Hooded face of a standing figure, holding a depth camera. The datum is the neck's top face on the post axis; z up, y to the rear.
- Rests on that face. The 40 mm post rises to z = 73.5, with M5 threads in its rear at z = 35 and 61; allow 0.7 mm misalignment. A 4 mm pin at y = 40 rises 5 mm.
- Camera, 90 x 25 mm, corners rounded, front edge rounded by 1.5 mm, glass at y = -84, z = 163, tilts 15 degrees each way about y = -73. Its bracket seats at y = -54, with M3 screws in 4 mm holes, 80 x 64 mm apart round the camera's centre.
- A rear cover meets it at y = 44 from z = 21 up, held by M3 side screws at y = 30: x = ±110, z = 75, heads 25 degrees down; x = ±124, z = 142, 7 degrees up. They are cap screws, 16 mm long; the cover's lugs, 14 mm wide, take them 10 mm in from these points.
- A 16 x 8 mm plug passes up the post.
- A foam gasket, 103 x 39 mm and 3 mm thick, is stuck on inside at y = -76, round the camera. A foam ring, 108 mm outside, 93 mm inside and 4 mm thick, is squeezed to 3 mm between neck and head.
- Loads: 100 N rearward on the camera; 300 N down on the crown, z = 277.
- Two a year.

Face, hood, post sleeve and camera bosses all face different ways, so no simple mould would release them. Powder printing in PA12 makes them as one piece, with a 3.5 mm wall, then filled and painted.

The sleeve's bore is 40.4 mm and takes the whole 73.5 mm of post. The camera push, 100 N x 163 mm, presses on the post with about 220 N at the sleeve's top and 120 N at its foot. A lip with a 30 mm hole covers the post's steel edge and passes the plug. The M5 screws have 6.6 mm holes, for 0.8 mm of play each way. A pad 92 mm across takes the crown load to the neck.

The camera slot is 95 x 30 mm. Tilted, the camera's rounded front edge reaches 11 cos 15° + 9.5 sin 15° + 1.5 = 14.6 mm from the middle. That leaves 0.4 mm for print and paint, once the camera is centred by the play in its bracket's holes.

Four 11 mm bosses take M3 inserts for the bracket, each pulled by 25 N when the push is central. Thick pads at the sides sink the cover's screw heads. The brief's points lie only about 1.2 mm under the skin at the lower screws and 0.3 mm at the upper ones, where a seat would run out of it behind the screw; seated there, the 3 mm heads would stand out by about 1.8 and 2.7 mm. So all four seats are cut 4 mm deeper than these points, which sinks the heads by about 2.2 and 1.3 mm, and the upper ones by still 0.6 mm at their rear edge. 5.9 mm of pad stays under the heads. The 16 mm screws then reach 10 mm into the cover's 9 mm lugs, so the lugs' holes must go right through.

CAD program (CadQuery, mm):

```python
"""Head front. Heights are from the floor: the neck's top face, the brief's datum, is at z = 1223."""

import math
import cadquery as cq

NECK = 1223
CROWN = 1500
BOND = 0.1  # bond line
CHIN = NECK + 3
HEAD_WALL, FACE_SUNK, FACE_BOW = 3.5, 2, 400
HEAD = [  # the last two columns are the back
    # z, front, hood rim, crease x, crease y, side, side from y, side to y, back x, back y
    (CHIN, 55, 22, 41, -42, 56, -22, 22, 24, 56),
    (1245, 72, 33, 57, -52, 76, -24, 28, 32, 76),
    (1262, 82, 58, 73, -58, 92, -25, 32, 38, 91),
    (1283, 88, 75, 86, -62, 107, -26, 36, 44, 105),
    (1312, 92, 87, 98, -64, 120, -27, 40, 50, 119),
    (1350, 93, 92, 103, -64, 128, -27, 42, 54, 127),
    (1386, 90, 86, 99, -60, 123, -25, 40, 52, 123),
    (1405, 86, 77, 95, -56, 116, -23, 37, 49, 116),
    (1425, 80, 59, 90, -50, 107, -21, 32, 45, 104),
    (1445, 72, 32, 83, -42, 95, -19, 24, 40, 86),
    (1461, 64, 6, 73, -35, 82, -18, 14, 35, 66),
    (1474, 55, 5, 55, -31, 62, -20, 0, 26, 42),
    (1487, 43, 4, 30, -28, 34, -22, -11, 14, 12),
    (CROWN, 28, 2, 5, -25, 6, -23, -21, 3, -18),
]
FACE_EDGE = [(0, 1243), (28, 1248), (54, 1264), (72, 1285), (84, 1313), (89, 1350), (83, 1385), (73, 1404), (55, 1424), (28, 1443), (0, 1457)]
HEAD_FLOOR, HEAD_CEILING = NECK + 6, 1484
COVER_Y, COVER_Z = 44, 1244  # seam of the rear cover
COVER_SCREW_Y, COVER_SCREWS = 30, [(110, 1298, 25), (124, 1365, -7)]  # on each side: x and z of the brief's point, and how far the screw's head looks down
COVER_SEAT = 4  # the seats lie this far in from those points, to sink the heads
LUG_W, LUG_DEEP, LUG_T, BOSS_D = 14, 10, 9, 11
SLEEVE_D, SLEEVE_TOP, SLEEVE_FLAT, HEAD_SCREW_ZS = 52, 1304, 30, (1258, 1284)  # the head's sleeve on the post
EYE_Z, SLOT_W, SLOT_H = 1386, 95, 30
GASKET_Y = -76
GASKET_W = 103
GASKET_H = 39
WEB_Y = -54
BRACKET_SCREWS = [(x, z) for x in (-40, 40) for z in (-32, 32)]  # about the middle of the slot
POST_D = 40
POST_FIT = 0.4
FLANGE_D = 96
NECK_BORE = 30
PIN_D = 4
NECK_PIN_Y = 40
CLEAR = {3: 3.4, 4: 4.5, 5: 5.5, 6: 6.6, 8: 9}


def row_at(rows, z):
    """A table's sizes at height z, on fair curves that never overshoot its rows."""
    k = min(max(sum(row[0] < z for row in rows) - 1, 0), len(rows) - 2)
    rates = [[(v - u) / (rows[i + 1][0] - rows[i][0]) for u, v in zip(rows[i], rows[i + 1])] for i in (max(k - 1, 0), k, min(k + 1, len(rows) - 2))]
    h = rows[k + 1][0] - rows[k][0]
    t = (z - rows[k][0]) / h
    if not 0 <= t <= 1:
        return [u + rate * t * h for u, rate in zip(rows[k], rates[1])][1:]
    slope = lambda p, q: 2 * p * q / (p + q) if p * q > 0 else 0
    return [u + t * h * (q * t * (3 - 2 * t) + (1 - t) * ((1 - t) * slope(p, q) - t * slope(q, r))) for u, p, q, r in zip(rows[k], *rates)][1:]


def levels(rows, low, high, step, columns):
    """Heights of a loft's sections: closer together where the outline runs in or out."""
    zs, run = range(low, high + 1), [0]
    sizes = [row_at(rows, z) for z in zs]
    for a, b in zip(sizes, sizes[1:]):
        run.append(run[-1] + math.hypot(1, 2 * max(abs(b[c] - a[c]) for c in columns)))
    count = round(run[-1] / step)
    stops = [run[-1] * i / count for i in range(count + 1)]
    spots = [(min(sum(r <= s for r in run), len(zs) - 1), s) for s in stops]
    return [zs[i] - (run[i] - s) / (run[i] - run[i - 1]) for i, s in spots]


def toward(a, b, length):
    return a + (b - a) * min(length / abs(b - a), 0.45)


def closed_section(points, z):
    """The mirrored outline through the points of its right side: on the skin, corner, on the skin, corner, ...; it closes straight across."""
    right = [cq.Vector(p.real, p.imag, z) for p in points]
    chain = [cq.Vector(-v.x, v.y, z) for v in right[:1:-1]] + [cq.Vector(0, 2 * right[0].y - right[2].y, z)] + right[2:]
    middle = (chain[0] + chain[-1]) * 0.5
    curves = [cq.Edge.makeBezier(chain[k:k + 3]) for k in range(0, len(chain) - 2, 2)]
    return cq.Wire.assembleEdges([cq.Edge.makeLine(middle, chain[0]), *curves, cq.Edge.makeLine(chain[-1], middle)])


def head_points(z):
    """Half of the head's section as x + jy, from the middle of the face to the middle of the back."""
    front, rim, crease_x, crease_y, side, side_from, side_to, back_x, back_y = row_at(HEAD, z)
    on_face = lambda x: complex(x, x * x / (2 * FACE_BOW) - front)
    corners = [on_face(rim), complex(crease_x, crease_y), complex(side, side_from), complex(side, side_to), complex(back_x, back_y), 1j * back_y]
    edge = rim - min(2, rim * 0.45)
    chain = [-1j * front, complex(edge / 2, -front), on_face(edge), corners[0], toward(corners[0], corners[1], 3)]
    for before, corner, after, soft in zip(corners, corners[1:], corners[2:], (5, 30, 40, 40)):
        start = toward(corner, before, soft)
        chain += [(chain[-1] + start) / 2, start, corner, toward(corner, after, soft)]
    return chain


def inset(points_at, z, wall, outs):
    """The section's points, moved in against their outward directions by a wall that is measured square to the sloping skin."""
    near = [(wall * math.cos(t), points_at(z + wall * math.sin(t))) for t in (k * math.pi / 40 for k in range(-19, 20))]
    return [p - out * max(reach - ((other[k] - p) * out.conjugate()).real / abs(out) for reach, other in near) for k, (p, out) in enumerate(zip(points_at(z), outs))]


def head_section(z, wall):
    points = head_points(z)
    if wall:
        middle = 0.5j * (points[0].imag + points[-1].imag)
        points = inset(head_points, z, wall, [(p - middle) / abs(p - middle) for p in points])
        points = [p + 1j * FACE_SUNK * min(max((8 - k) / 3, 0), 1) for k, p in enumerate(points)]
    return closed_section(points, z)


def face_y(z):
    return FACE_SUNK - row_at(HEAD, z)[0]


def head_body(wall=0.0):
    low, high = (HEAD_FLOOR, HEAD_CEILING) if wall else (CHIN, CROWN)
    return cq.Solid.makeLoft([head_section(z, wall) for z in levels(HEAD, low, high, 18, (0, 1, 4, 8))])


def face_body():
    """All that lies behind the smooth face."""
    reach, sections = 100, []
    sag = reach * reach / (2 * FACE_BOW)
    for z in levels(HEAD, FACE_EDGE[0][1] - 6, FACE_EDGE[-1][1] + 6, 14, (0,)):
        left, right = cq.Vector(-reach, face_y(z) + sag, z), cq.Vector(reach, face_y(z) + sag, z)
        around = [right, cq.Vector(reach, 0, z), cq.Vector(-reach, 0, z), left]
        bow = cq.Edge.makeBezier([left, cq.Vector(0, face_y(z) - sag, z), right])
        sections.append(cq.Wire.assembleEdges([bow, *(cq.Edge.makeLine(a, b) for a, b in zip(around, around[1:]))]))
    return cq.Solid.makeLoft(sections)


def across(y):
    """The plane at that y, seen from the front: x, z; it extrudes forward."""
    return cq.Workplane("XZ", origin=(0, y, 0))


def facing_back(y, z):
    return cq.Workplane(cq.Plane((0, y, z), (-1, 0, 0), (0, 1, 0)))


def facing_down(y, z):
    return cq.Workplane(cq.Plane((0, y, z), (1, 0, 0), (0, 0, -1)))


def cover_screw_planes():
    """At the brief's point on each of the cover's screws: z out of the head, x to the back."""
    return [
        cq.Plane((s * x, COVER_SCREW_Y, z), (0, 1, 0), (s * math.cos(math.radians(down)), 0, -math.sin(math.radians(down))))
        for s in (-1, 1)
        for x, z, down in COVER_SCREWS
    ]


def head_shell():
    half_edge = across(-40).spline(FACE_EDGE, tangents=[(1, 0), (-2, 1)]).val()
    outline = cq.Wire.assembleEdges([half_edge, half_edge.mirror("YZ")])
    face = cq.Face.makeFromWires(outline).clean()  # one smooth edge under the chin
    recess = cq.Workplane(obj=cq.Solid.extrudeLinear(face, cq.Vector(0, -70, 0))).cut(face_body())

    room = cq.Workplane(obj=head_body(HEAD_WALL))
    for plane in cover_screw_planes():  # pads under the cover's screws; the roots of its lugs, behind the seam, are cut away with the cover's zone
        pad = cq.Workplane(plane).circle(LUG_W / 2).extrude(BOND - LUG_DEEP)
        root = (
            cq.Workplane(plane)
            .workplane(offset=-LUG_DEEP - LUG_T)
            .center(COVER_Y - COVER_SCREW_Y, 0)
            .box(45, LUG_W, LUG_T, centered=(False, True, False))
        )
        room = room.cut(pad).cut(root)
    room = room.cut(across(GASKET_Y).center(0, EYE_Z).slot2D(GASKET_W + 1, GASKET_H + 1).extrude(20))
    room = room.cut(across(WEB_Y).center(0, EYE_Z).pushPoints(BRACKET_SCREWS).circle(BOSS_D / 2).extrude(60))

    return cq.Workplane(obj=head_body()).cut(room).cut(recess)


def cover_zone():
    return cq.Workplane("XY", origin=(-150, COVER_Y, COVER_Z)).box(300, 120, 300, centered=False)


head = head_shell().cut(cover_zone())
head = head.cut(across(GASKET_Y + 2).center(0, EYE_Z).slot2D(SLOT_W, SLOT_H).extrude(30))

# pad on the neck, and sleeve on the post
head = head.union(cq.Workplane("XY", origin=(0, 0, NECK)).circle(FLANGE_D / 2 - 2).extrude(CHIN - NECK))
sleeve = (
    cq.Workplane("XY", origin=(0, 0, HEAD_FLOOR))
    .circle(SLEEVE_D / 2)
    .extrude(SLEEVE_TOP - HEAD_FLOOR)
    .union(
        cq.Workplane("XY", origin=(0, 0, HEAD_FLOOR))
        .box(16, SLEEVE_FLAT, SLEEVE_TOP - HEAD_FLOOR, centered=(True, False, False))
    )
)
head = head.union(sleeve)

bore = (POST_D + POST_FIT) / 2
head = (
    head.copyWorkplane(facing_down(0, NECK))
    .cskHole(2 * bore, 2 * (bore + 1.5), 90, SLEEVE_TOP - NECK - 5)
    # its lip keeps the lead off the steel
    .copyWorkplane(cq.Workplane("XY", origin=(0, 0, SLEEVE_TOP)))
    .cskHole(NECK_BORE, NECK_BORE + 4, 90, 6)
    .copyWorkplane(facing_down(NECK_PIN_Y, NECK))
    .cskHole(PIN_D + 0.3, PIN_D + 2, 90, 7)
    .copyWorkplane(facing_back(SLEEVE_FLAT, 0))
    .pushPoints([(0, z) for z in HEAD_SCREW_ZS])
    .hole(CLEAR[6], SLEEVE_FLAT - bore + 1)
)

for plane in cover_screw_planes():
    seat = cq.Workplane(plane).workplane(offset=-COVER_SEAT).circle(3.2).extrude(COVER_SEAT + 6)
    screw = cq.Workplane(plane).workplane(offset=-COVER_SEAT).circle(CLEAR[3] / 2).extrude(COVER_SEAT - LUG_DEEP)
    head = head.cut(seat).cut(screw)

# for M3 inserts
head = head.copyWorkplane(facing_back(WEB_Y, EYE_Z)).pushPoints(BRACKET_SCREWS).hole(4, 8)

result = head
```
